The base of a palletizer is a welded steel box, 680 mm square outside, that carries a turning column. This part closes the front of the box and both its front corners.

- Above lies a top plate, 680 mm square, with corners rounded to 20 mm. Below lie the feet. The clear height between them is 378 mm.
- The two side walls are flat plates whose outer faces lie 340 mm from the box's centre. Their front edges end 230 mm ahead of the centre, and the part must meet them there, flush outside.
- The column tilts the box with about 3 kNm.
- Fork trucks will hit the corners.
- 120 a year, indoors, painted.

One folded plate makes the front wall and both corners, so no weld runs down an edge where a fork truck strikes. It is laser-cut from 8 mm S235 and bent twice.

The legs are 110 mm long, which takes them from the front face at 340 mm back to the side walls at 230 mm. The weld there lies on a flat face and is easy to reach. The bends are 12 mm inside and 20 mm outside, to match the top plate's corners. An inside radius of one and a half times the thickness also bends without cracking.

Strength doesn't set the thickness: 3 kNm over 680 mm puts about 4.4 kN into the wall, under 1 MPa across its 680 × 8 mm section. The 8 mm is there for dents and for welding to thick neighbours. There are no holes.

The part in build123d (millimetres):

```python
"""Pedestal front. It lies on its outer face, whose middle is the origin: x runs up the box, and z in toward the box's centre."""

from build123d import *

FOOT_T = 12
PED, PED_H, PED_WALL, PED_BEND, PED_LEG = 680, 410, 8, 12, 110
TOP_T = 20
WALL_H = PED_H - TOP_T - FOOT_T


def channel_section(width, leg, t, bend, plane=Plane.YZ):
    """A folded channel: its web lies on the sketch's x axis, its legs rise."""
    with BuildSketch(plane) as sketch:
        with Locations((0, leg)):
            RectangleRounded(width, 2 * leg, bend + t)
            RectangleRounded(width - 2 * t, 2 * (leg - t), bend, mode=Mode.SUBTRACT)
            Rectangle(width, leg, align=(Align.CENTER, Align.MIN), mode=Mode.SUBTRACT)
    return sketch.sketch


with BuildPart() as shell:
    extrude(channel_section(PED, PED_LEG, PED_WALL, PED_BEND), WALL_H / 2, both=True)

result = shell.part
```
